- Holds two brass brush tubes against the rear end of a spindle shaft and insulates them from each other and from the body. The circuit is 5 V, 10 mA.
- Datum: rear cap's outer face; distances run forward.
- Rear cap: 22 mm bore on the shaft's axis, M3 threads at 14 mm left and right.
- Shaft: 15 mm across, ending at 37 mm, turning at 60,000 rpm.
- Tubes: 7.9 mm across, 35 mm long, 5 mm either side of the axis, front ends at 34.5 mm; a 3.9 mm brush slides out of each.
- Under each tube, at 29 mm, a 2 mm pin takes a 4 mm lead plug from below.
- A circuit board's rear face lies at 41.4 mm. Loose leads nearby, 0.8 to 1.8 mm thick, mustn't reach the shaft.
- Brushes are changed from behind. 300 a year.

Insulation comes first, and at 300 a year a mould isn't worth buying, so the holder is turned from phenolic rod and drilled.

The body is 21.9 mm across for the cap's bore. Two 8 mm holes from behind take the tubes, with 2 mm between them and nearly 2 mm outside. They end on a 1.5 mm lip that sets the tubes' depth; 4.5 mm holes in the lip let the brushes through.

The nose runs 4 mm past the shaft's end as a shroud of 16 mm bore, 0.5 mm clear all round. Beside the shroud a loose lead can't reach the spinning shaft. A nose that ended at 39 mm would leave 2.4 mm of bare shaft behind the board, and every lead nearby is thin enough to slip in there. So it runs on to 41 mm; the gap is 0.4 mm, half the thinnest lead. Its front 2 mm is turned down to 17.6 mm, which leaves a 0.8 mm wall, so that it stands inside the sensors on the board. The board's designer is asked to keep every part on the rear face at least 9 mm from the axis and, out to 11.5 mm, no more than 2 mm tall, since the full body begins 2.4 mm behind the board.

Two 4.5 mm holes from below reach the tubes, so the lead plugs go on after the tubes are bonded.

At the rear a 36 mm flange, 3 mm thick, takes both screws. The tube holes run on through it, so that each brush can be reached from outside.

CAD program (CadQuery, mm):

```python
"""Brush holder. y runs rearward from its front end, so the rear cap's outer face lies at y = 41; z points up."""

import cadquery as cq

SIDES = (-1, 1)
EDGE, LEAD_IN = 0.3, 0.5  # chamfers on edges and on seats
BREAK_THROUGH = 0.5
M3_CLEAR = 3.4
HOLDER_D, HOLDER_L, HOLDER_FLANGE_D, HOLDER_FLANGE_T, HOLDER_SCREW_X = 22, 41, 36, 3, 14
SHROUD_D, SHROUD_L, HOLDER_LIP_T, HOLDER_HOLE_D = 16, 5, 1.5, 4.5  # the holder's nose surrounds the last 4 mm of the shaft
HOLDER_NOSE_D, HOLDER_NOSE_L = 17.6, 2  # its slim front stands inside the sensors on the circuit board
BRUSH_X = 5
TUBE_D = 8
CONTACT_Y = 5.5
CONTACT_Z = 2.2

HOLDER_H = HOLDER_L + HOLDER_FLANGE_T
TUBE_STATION = SHROUD_L + HOLDER_LIP_T

shroud_r = SHROUD_D / 2
nose_r = HOLDER_NOSE_D / 2
body_r = (HOLDER_D - 0.1) / 2
flange_r = HOLDER_FLANGE_D / 2

half_section = [
    (0, SHROUD_L),
    (shroud_r, SHROUD_L),
    (shroud_r, EDGE),
    (shroud_r + EDGE, 0),
    (nose_r - EDGE, 0),
    (nose_r, EDGE),
    (nose_r, HOLDER_NOSE_L),
    (body_r - LEAD_IN, HOLDER_NOSE_L),
    (body_r, HOLDER_NOSE_L + LEAD_IN),
    (body_r, HOLDER_L),
    (flange_r - LEAD_IN, HOLDER_L),
    (flange_r, HOLDER_L + LEAD_IN),
    (flange_r, HOLDER_H - LEAD_IN),
    (flange_r - LEAD_IN, HOLDER_H),
    (0, HOLDER_H),
]

brushes = [(side * BRUSH_X, 0) for side in SIDES]
screws = [(side * HOLDER_SCREW_X, 0) for side in SIDES]

rear = cq.Workplane("XZ", origin=(0, HOLDER_H, 0))
shroud_floor = cq.Workplane("XZ", origin=(0, SHROUD_L, 0))
underside = cq.Workplane("XY", origin=(0, TUBE_STATION + CONTACT_Y, -HOLDER_D / 2))

holder = (
    cq.Workplane("XY")
    .polyline(half_section)
    .close()
    .revolve(360, (0, 0, 0), (0, 1, 0))
    # brush tubes
    .copyWorkplane(rear)
    .pushPoints(brushes)
    .circle(TUBE_D / 2)
    .cutBlind(HOLDER_H - TUBE_STATION)
    # brush openings through the lip
    .copyWorkplane(shroud_floor)
    .pushPoints(brushes)
    .circle(HOLDER_HOLE_D / 2)
    .cutBlind(-(HOLDER_LIP_T + BREAK_THROUGH))
    # contact holes from below
    .copyWorkplane(underside)
    .pushPoints(brushes)
    .circle(HOLDER_HOLE_D / 2)
    .cutBlind(HOLDER_D / 2 - CONTACT_Z)
    # flange screws
    .copyWorkplane(rear)
    .pushPoints(screws)
    .circle(M3_CLEAR / 2)
    .cutBlind(HOLDER_FLANGE_T + BREAK_THROUGH)
)

result = holder
```
